A temperature and humidity chip has to stand up in the air stream of a vented pocket, clear of the warm main board below. Please design the bare board that carries it.

It is held only by a four-way angled header: 0.64 mm square pins, 2.54 mm apart, which come through it horizontally 4.04 mm above the main board. The header's body is 10.2 mm wide. The chip's middle belongs 14.4 mm above the main board, on the header's centre line. The pocket's roof is 18.9 mm above the main board, and there are 10 mm free to either side of the centre line.

The chip should follow the air, not the main board. The only load is the board's own weight and handling during assembly. Air at 0 to 60 °C, not condensing. We build 20,000 a year.

Whatever carries the chip also carries heat up to it and slows it down, so this board should be thin and small. I take FR4 at 0.8 mm. Against the usual 1.6 mm that halves both the section that conducts and the mass to be warmed, and the board weighs only about 0.3 g.

A width of 11 mm just covers the header's body and leaves 1.2 mm of material outside the end holes. The height is 16 mm. The row of 1 mm holes lies 3 mm above the lower edge, which keeps that edge 1 mm clear of the main board. The upper edge then ends 1.9 mm under the roof, and the chip's place, 10.4 mm above the holes, has 2.6 mm of board over it.

The corners are rounded to 1 mm. The outline is routed from a panel, many at a time.

The part in FreeCAD (millimetres):

```python
"""Sensor board. The bare board; the header's holes lie on the x axis."""

import FreeCAD as App
import Part
from FreeCAD import Vector

CARD_W, CARD_H, CARD_T, CARD_R, CARD_FOOT = 11, 16, 0.8, 1, 3
HEADER_WAYS = 4
HEADER_PITCH = 2.54
HEADER_HOLE = 1

card = Part.makeBox(CARD_W, CARD_H, CARD_T, Vector(-CARD_W / 2, -CARD_FOOT, 0))
upright = [e for e in card.Edges if abs(e.tangentAt(e.FirstParameter).z) > 0.99]
card = card.makeFillet(CARD_R, upright)

holes = [
    Part.makeCylinder(
        HEADER_HOLE / 2,
        CARD_T,
        Vector((i - (HEADER_WAYS - 1) / 2) * HEADER_PITCH, 0, 0),
    )
    for i in range(HEADER_WAYS)
]

result = card.cut(holes)
Part.show(result)
```
